- Stops the motor of a robot's wrist joint: rises when power fails and catches the arms of a spinning star.
- Datum: the housing's deck, z = 0. The pin slides in a 4 mm reamed hole, 15.5 mm deep, 29 mm from the motor axis.
- Below it is a coil spring, 3.6 mm across, 5.5 mm long with the pin down.
- Above it a 2 mm rod holds it down. Stroke 2.7 mm.
- Star: z = 7 to 8.5, arm tips 26.6 mm from the motor axis. With the pin down nothing may touch it.
- The star slips at 0.25 N·m, but its first blow is harder. Either direction.
- The spring pushes with less than 1 N, so the pin must be light and run freely.
- 12,000 a year.

A plain 4 mm pin would miss: its edge is 27 mm from the motor axis, outside the star's tips. A head 8 mm across reaches in to 25 mm and overlaps them by 1.6 mm.

The pin is 16.3 mm long. Held down, its top is 0.7 mm under the star. Raised by 2.7 mm, the 2 mm head spans z = 7 to 9 and covers the star's full thickness, with 7.3 mm of shank still guided in the hole.

The shank is 3.94 mm, loose enough to move on under 1 N with a film of grease. An arm's corner, rounded to 0.8 mm, meets the round head at about 45° to the radius, so the force has a lever of 29 mm × sin 45° = 20.5 mm about the motor axis. The steady load is 0.25 N·m / 20.5 mm = 12 N. At 7.75 mm above the deck it bends the shank with only 16 MPa; the rest is reserve for the blow, which has to be tested. A small cone under the head avoids a sharp corner there. The pin is turned from tool steel O1, hardened and tempered to 50 to 54 HRC, because the star's edges, at 45 HRC, strike it, and blackened. Left soft, it would dent and could bend under the blow.

The part in CadQuery (millimetres):

```python
"""Brake pin, head up. Here z = 0 is its lower end, which lies 10 mm below the deck when the pin is held down."""

import cadquery as cq

pin_d = 4
pin_hole = 15.5
PIN_HEAD = 2
PIN_CLEAR = 0.7
SPRING_FITTED = 5.5

deck = 45
star_z = deck + 7
pin_length = star_z - PIN_CLEAR - (deck - pin_hole + SPRING_FITTED)

shank, neck = pin_d / 2 - 0.03, pin_length - PIN_HEAD

result = (
    cq.Workplane("XZ")
    .polyline([
        (0, 0),
        (shank - 0.3, 0),
        (shank, 0.3),
        (shank, neck - 0.6),
        (shank + 0.6, neck),
        (pin_d, neck),
        (pin_d, pin_length - 0.2),
        (pin_d - 0.2, pin_length),
        (0, pin_length),
    ])
    .close()
    .revolve(360, (0, 0, 0), (0, 1, 0))
)
```
